- This is the removable middle of a survey drone's wing. It covers the fuselage's open back and joins both wings.
- Datum: x from the middle, y aft from the nose, z up.
- Wings meet it at x = ±66, with the section running from y = 355 to 628.
- Guide tubes run across it: 17 mm at y = 446, z = 114.1, and 9 mm at y = 520, z = 110.
- Each wing has a socket for a 12 × 7 mm tongue, centred on y = 492, z = 109.5, and an upward M3 bolt at x = ±74.
- Each end takes a 53 × 12.5 mm connector flange at y = 408, z = 113.
- Fuselage ears: faces at x = ±48, y = 374 and 545, z = 110, threaded M3 along x.
- The fuselage's sides end in sills at z = 104, and this piece fits over them.
- A battery inlet sits on the front at y = 340, z = 112.5, with screws 32 mm apart.
- Spring latches for two hatches: y = 343, z = 131, and y = 543, z = 130.
- Load: 37 N·m of bending from each wing, carried by a tube inside the larger guide; 30 N at each ear.
- Outdoors, dry; 120 a year.

The joiner tube takes the bending from wing to wing, so this piece has to locate things and hold the fuselage. It can be a shell: walls about 1.2 mm thick, and end walls of 1.5 mm.

Its top blends the fuselage's back into the wing section. That surface, with latch pockets, connector recesses and bosses inside, would need a costly tool with several cores. Powder-printed PA12 makes it in one piece.

Short sleeves at both ends hold the guide tubes, and cones 1.2 mm deep lead the joiner and dowel in. The tongues reach 13 mm outboard, and 4 mm holes take their inserts.

The four fixing screws go in from the ends. Each head seats on 4 mm of nylon at the bottom of a 6.2 mm bore, so the fitted wings hide them. Thin webs tie those bosses and the inlet's bosses to the skin. The inlet's opening is open below for its soldered leads.

The part in CadQuery (millimetres):

```python
"""Centre wing. The blended middle of the wing, with seats for guide tubes, wing connectors, battery inlet (the isolator) and hatch latches. Four screws in its ends, which the wings cover, hold it."""

import math
import cadquery as cq

SKIN = 1.0
WALL = 1.1
BOND = 0.1
SEAM = 0.5
INSERT_D, M3_CLEAR = 4, 3.4  # holes for a heat-set M3 insert and for its screw
PILOT, PILOT_LARGE = 1.7, 2.2  # holes for tapping screws of 2.2 and 2.9
HULL = [(56, 21, 43, 85, 64, 2.0, 2.0), (68, 25, 39, 89, 64, 2.0, 2.0), (130, 39, 27, 104, 64, 2.1, 2.3),
        (190, 49, 18, 117, 65, 2.2, 2.5), (250, 56, 11, 128, 66, 2.2, 2.6), (310, 59, 6, 136, 67, 2.3, 2.6),
        (370, 60, 3, 141, 68, 2.3, 2.6), (430, 60, 2, 142, 69, 2.3, 2.6), (490, 59, 2, 141, 70, 2.3, 2.6),
        (550, 56, 4, 136, 71, 2.3, 2.6), (610, 51, 9, 128, 73, 2.3, 2.5), (670, 42, 19, 121, 77, 2.3, 2.3),
        (710, 35, 29, 117, 81, 2.3, 2.2), (750, 27, 43, 115, 86, 2.3, 2.1), (800, 21, 62, 114, 92, 2.3, 2.1),
        (850, 17, 73, 114, 96, 2.3, 2.2), (910, 14, 80, 114, 98, 2.3, 2.3), (970, 14, 82, 116, 99, 2.2, 2.4),
        (1040, 15, 83, 119, 99, 2.2, 2.7), (1110, 15, 84, 117, 99, 2.4, 2.8), (1150, 14, 87, 109, 98, 3.0, 3.0),
        (1182, 13, 93, 103, 98, 4.0, 4.0)]
SILL_Z = 104
HATCH_REAR = 340
CENTRE_FRONT = [(0, 340), (40, 340), (50, 343), (58, 350), (66, 355)]
CENTRE_REAR = [(0, 546), (12, 548), (24, 556), (36, 578), (47, 612), (57, 628), (66, 628)]
LATCHES = ((HATCH_REAR + 3, 1, 131), (543, -1, 130))  # face, the way that the bolt draws back, height
LATCH = (10, 20, 6)
LATCH_TRAVEL = 4
EAR_YS = (374, 545)
EAR_X = 48
EAR_Z = 110
EAR_GRIP = 4
ISOLATOR_Z = 112.5
ISOLATOR = (22.4, 17, 11.8)
ISOLATOR_HOLES = 32
WING_Z = 104
ROOT_X = 66
WING = [(40, 348, 642, 27, 0), (66, 356, 628, 26.5, 0), (100, 365, 612, 25.5, 0), (140, 374, 600, 24.3, 0),
        (180, 379, 594, 23.4, 0), (210, 381, 592, 23, 0), (270, 381, 592, 23, 0), (380, 383, 592, 22.5, 0),
        (500, 388, 592, 21.5, 0), (620, 399, 591, 19.8, 0), (730, 414, 588, 17.6, 0), (830, 437, 584, 14.6, 0),
        (890, 458, 580, 12.2, 0), (930, 475, 577, 10.2, 0), (968, 497, 574, 7.4, 0), (982, 513, 572, 5.6, 2),
        (992, 531, 569, 3.2, 6), (997, 551, 563, 0.7, 10)]
BELLY_SLOPE, BELLY_FLAT = 0.034, 0.3  # the underside is flat aft of this share of the chord
SPAR = (16, 14, 446, 114.1)
DOWEL = (8, 6, 520, 110)
SPAR_SLEEVE, DOWEL_SLEEVE, FUNNEL = (17, 16.1, *SPAR[2:]), (9, 8.2, *DOWEL[2:]), 1.2  # their guide tubes end behind a cone of this depth
TONGUE_Y = 492
TONGUE_Z = 106
TONGUE = (13, 12, 7)
PLUG_Y = 408
PLUG_Z = 113
DSUB_FLANGE = (0.8, 53, 12.5)
DSUB_HOLES = 47.04
DSUB_BODY = (4.5, 41.3, 10.7)
DSUB_GAP = 6.7


def table(rows, s):
    """The columns of rows at s, on curves that pass through the rows and never overshoot them."""
    k = min(max(sum(r[0] <= s for r in rows) - 1, 0), len(rows) - 2)
    step = rows[k + 1][0] - rows[k][0]
    t = (s - rows[k][0]) / step

    def slope(j, i):
        near = rows[max(j - 1, 0):j + 2]
        sides = [(b[i] - a[i]) / (b[0] - a[0]) for a, b in zip(near, near[1:])]
        p, q = sides[0], sides[-1]
        return 2 * p * q / (p + q) if p * q > 0 else 0

    return [(1 + 2 * t) * (1 - t) ** 2 * rows[k][i] + t * t * (3 - 2 * t) * rows[k + 1][i]
            + t * (1 - t) * step * ((1 - t) * slope(k, i) - t * slope(k + 1, i)) for i in range(1, len(rows[0]))]


def steps(a, b, count):
    return [a + (b - a) * k / count for k in range(count + 1)]


def grown(surface, s, u, by):
    """The point of a section on the surface that lies 'by' outside the given one. Sections run anticlockwise."""
    a, b = surface(s, u)
    if not by:
        return a, b
    (a0, b0), (a1, b1) = surface(s, u - 1e-4), surface(s, u + 1e-4)
    (a2, b2), (a3, b3) = surface(s - 2, u), surface(s + 2, u)
    run = math.hypot(a1 - a0, b1 - b0)
    na, nb = (b1 - b0) / run, (a0 - a1) / run
    by *= min(math.hypot(1, ((a3 - a2) * na + (b3 - b2) * nb) / 4), 2.5)
    return a + by * na, b + by * nb


def oval(rows, y, u):
    """x and z round a body: u is 0 at the keel, 1 at the spine and 2 at the keel again."""
    half, keel, spine, mid, above, below = table(rows, y)
    out, up = math.sin(math.pi * u), -math.cos(math.pi * u)
    n, high = (above, spine - mid) if up > 0 else (below, mid - keel)
    r = (abs(out) ** n + abs(up) ** n) ** (-1 / n)
    return half * out * r, mid + high * up * r


def hull(y, u):
    return oval(HULL, y, u)


def thickness(c):
    """Four-digit aerofoil thickness at the share c of the chord, 1 at its greatest."""
    return 2.969 * math.sqrt(c) - 1.26 * c - 3.516 * c ** 2 + 2.843 * c ** 3 - 1.036 * c ** 4


def underside(c):
    return -BELLY_SLOPE * (1 - c) * math.sqrt(1 - (1 - min(c / BELLY_FLAT, 1)) ** 3)


def spline(points):
    return cq.Edge.makeSpline([cq.Vector(*p) for p in points], parameters=list(range(len(points))))


def closed(*runs):
    """A wire of splines through each run of points, joined by straight lines."""
    edges = []
    for run, following in zip(runs, runs[1:] + runs[:1]):
        edges.append(spline(run))
        end, start = cq.Vector(*run[-1]), cq.Vector(*following[0])
        if (end - start).Length > 1e-6:
            edges.append(cq.Edge.makeLine(end, start))
    return cq.Wire.assembleEdges(edges)


def ring(surface, y, by=0.0, count=32):
    """The section at y; its seam lies on the keel."""
    points = [cq.Vector(x, y, z) for x, z in (grown(surface, y, u, by) for u in steps(0, 2, count)[:-1])]
    return cq.Wire.assembleEdges([cq.Edge.makeSpline(points, periodic=True, parameters=list(range(count + 1)))])


def body(surface, y0, y1, by=0.0, pitch=20):
    """A length of the fuselage or of a boom, 'by' outside its skin."""
    return cq.Solid.makeLoft([ring(surface, y, by) for y in steps(y0, y1, max(round((y1 - y0) / pitch), 2))])


def centre_top(x, y):
    """Height of the centre wing: the fuselage's back, blended into the root aerofoil."""
    half, _, spine, mid, n, _ = table(HULL, y)
    share = abs(x) / half
    back = mid + (spine - mid) * ((1 - min(share, 0.92) ** n) ** (1 / n) - 2.4 * max(share - 0.92, 0))
    nose, (_, tail, high, _) = table(CENTRE_FRONT, abs(x))[0], table(WING, ROOT_X)
    c = min(max((y - nose) / (tail - nose), 0), 1)
    root = WING_Z + high * thickness(c) + SKIN * math.tanh(14 * math.sqrt(c))
    blend = 1.2 + 6 * math.sin(math.pi * min(c / 0.8, 1)) ** 2
    return root + blend * math.log(1 + math.exp((back - root) / blend))


def centre_section(x, inset=0.0):
    """A section of the centre wing; with inset, of its hollow."""
    y0, y1 = table(CENTRE_FRONT, abs(x))[0], table(CENTRE_REAR, abs(x))[0]
    outboard = (x / ROOT_X) ** 2
    if inset:
        y0, y1 = y0 + 1.5 + 4 * outboard, min(table(CENTRE_REAR, max(abs(x) - 1.5, 0))[0] - 1.5, 590)
    crowd = 0.7 + 0.3 * math.tanh(5 * outboard)
    ys = [y0 + (y1 - y0) * u * (1 - crowd + crowd * u) for u in steps(0, 1, 16)]
    nose = table(CENTRE_FRONT, abs(x))[0]
    chord = table(WING, ROOT_X)[1] - nose
    floor = lambda c: WING_Z - 0.6 + chord * underside(c) - (SKIN - 0.6) * math.tanh(14 * math.sqrt(c))
    tilt = lambda y: math.hypot(1, (centre_top(x + 2, y) - centre_top(x - 2, y)) / 4, (centre_top(x, y + 1) - centre_top(x, y - 1)) / 2)
    return closed([(x, y, centre_top(x, y) - inset * tilt(y)) for y in ys], [(x, y, floor((y - nose) / chord) + inset) for y in ys[::-1]])


def block(xs, ys, zs):
    return cq.Solid.makeBox(xs[1] - xs[0], ys[1] - ys[0], zs[1] - zs[0], cq.Vector(xs[0], ys[0], zs[0]))


def rod(a, b, d):
    a, b = cq.Vector(*a), cq.Vector(*b)
    return cq.Solid.makeCylinder(d / 2, (b - a).Length, a, b - a)


def crosswise(x0, x1, y, z, d):
    return rod((x0, y, z), (x1, y, z), d)


def around(middle, size):
    return middle - size / 2, middle + size / 2


def sideways(points, x0, x1):
    """A side view, drawn in y and z, carried from x0 to x1."""
    return cq.Workplane("YZ", origin=(x0, 0, 0)).polyline(points).close().extrude(x1 - x0).val()


def group(solids):
    return cq.Workplane().newObject(solids)


WIDE = (-80, 80)
LATCH_PLACES = [cq.Location(cq.Vector(0, y, z), cq.Vector(0, 0, 1), 90 - 90 * way) for y, way, z in LATCHES]
ISOLATOR_AT = cq.Location(cq.Vector(0, HATCH_REAR, ISOLATOR_Z))
DSUB_RECESS = (DSUB_GAP - SEAM) / 2 + DSUB_FLANGE[0]
SOCKET_AT = cq.Location(cq.Vector(ROOT_X - DSUB_RECESS, PLUG_Y, PLUG_Z))


def tongue(x0):
    """A tongue that reaches outboard from x0 into a wing's end rib, with the hole for its insert."""
    length, width, height = TONGUE
    bar = block((x0 - 3, x0 + length), around(TONGUE_Y, width), (TONGUE_Z, TONGUE_Z + height))
    hole = rod((x0 + 8, TONGUE_Y, TONGUE_Z - 1), (x0 + 8, TONGUE_Y, TONGUE_Z + height + 1), INSERT_D)
    return cq.Workplane(obj=bar).faces(">X").edges().chamfer(0.8).cut(hole).val()


def tube_bore(tube, x0, x1, wall=BOND):
    return crosswise(x0, x1, tube[2], tube[3], tube[0] + 2 * wall)


def funnel(tube, x, way):
    """The cone at a face that leads a tube into its sleeve."""
    r = tube[0] / 2 + BOND
    return cq.Solid.makeCone(r + FUNNEL, r - 0.2, FUNNEL + 0.2, cq.Vector(x - 0.1 * way, *tube[2:]), cq.Vector(way, 0, 0))


def dsub_boss(place):
    return block((-6, DSUB_RECESS - 1), around(0, DSUB_FLANGE[1] + 3), around(0, DSUB_FLANGE[2] + 3)).moved(place)


def dsub_room(place):
    """The recess for a wing connector's flange, the way for its body, and the pilot holes."""
    rooms = [block(xs, around(0, size[1] + 0.8), around(0, size[2] + 0.8)) for xs, size in (((0, 6), DSUB_FLANGE), ((-8, 1), DSUB_BODY))]
    return [s.moved(place) for s in (*rooms, *(crosswise(-8, 1, y, 0, PILOT) for y in around(0, DSUB_HOLES)))]


def ear_boss(y):
    """Reaches from the centre wing's end to a fuselage ear, with a web up to the skin."""
    top = [(x, centre_top(x, y) - 0.6) for x in steps(ROOT_X - 1, EAR_X + 1, 4)]
    web = (cq.Workplane("XZ", origin=(0, y + 0.7, 0))
           .polyline([(EAR_X + 1, EAR_Z), (ROOT_X - 1, EAR_Z), *top]).close().extrude(1.4))
    return crosswise(EAR_X, ROOT_X - 1, y, EAR_Z, 9).fuse(web.val())


def isolator_boss(x):
    """Takes one of the isolator's screws, with a web up to the skin."""
    y = HATCH_REAR + 0.6
    web = [(y, ISOLATOR_Z), (y + 9, ISOLATOR_Z), *((at, centre_top(x, at) - 0.7) for at in (y + 20, y))]
    return rod((x, y, ISOLATOR_Z), (x, y + 9, ISOLATOR_Z), 7).fuse(sideways(web, *around(x, 1.2)))


sleeves, end_wall = (SPAR_SLEEVE, DOWEL_SLEEVE), 1.5
p = cq.Workplane(obj=cq.Solid.makeLoft([centre_section(x) for x in steps(-ROOT_X, ROOT_X, 24)]))
p = p.cut(cq.Solid.makeLoft([centre_section(x, WALL + 0.1) for x in steps(end_wall - ROOT_X, ROOT_X - end_wall, 34)], True))
p = p.cut(group([body(hull, HATCH_REAR - 10, 640, BOND).intersect(block(WIDE, (0, 700), (80, SILL_Z + 0.15)))]))

side = [tube_bore(SPAR_SLEEVE, ROOT_X - 12, ROOT_X - 1, 1.3), tube_bore(DOWEL_SLEEVE, ROOT_X - 10, ROOT_X - 1, 1.3), tongue(ROOT_X),
        dsub_boss(SOCKET_AT), isolator_boss(ISOLATOR_HOLES / 2), *(ear_boss(y) for y in EAR_YS)]
p = p.union(group([*side, *(s.mirror("YZ") for s in side)]))
p = p.cut(group([crosswise(s * x, s * 80, y, EAR_Z, d) for s in (1, -1) for y in EAR_YS
                 for x, d in ((EAR_X - 1, M3_CLEAR), (EAR_X + EAR_GRIP, 6.2))]))
p = p.union(group([block(around(0, LATCH[0] + 2.6), (-1.8, LATCH[1]), (-2, 5.6)).moved(place) for place in LATCH_PLACES]))

side = [*dsub_room(SOCKET_AT), *(funnel(t, ROOT_X, -1) for t in sleeves),
        rod((ISOLATOR_HOLES / 2, -1, 0), (ISOLATOR_HOLES / 2, 11, 0), PILOT_LARGE).moved(ISOLATOR_AT)]
p = p.cut(group([*side, *(s.mirror("YZ") for s in side), *(tube_bore(t, *WIDE) for t in sleeves)]))
p = p.cut(block(around(0, ISOLATOR[0] + 0.6), (-1, 4), (-20, ISOLATOR[2] / 2 + 0.3)).moved(ISOLATOR_AT))  # open below, for its soldered leads
for place in LATCH_PLACES:
    rooms = [block(around(0, LATCH[0] + 0.2), (-BOND, LATCH[1] + 1), (-4, LATCH[2] / 2 + BOND)),
             block((-1.8, 1.8), (-8, 1), (-40, 1.8)), block((-1.6, 1.6), (6.4, 9.6 + LATCH_TRAVEL), (0, 20))]
    p = p.cut(group([s.moved(place) for s in rooms]))

result = p
```
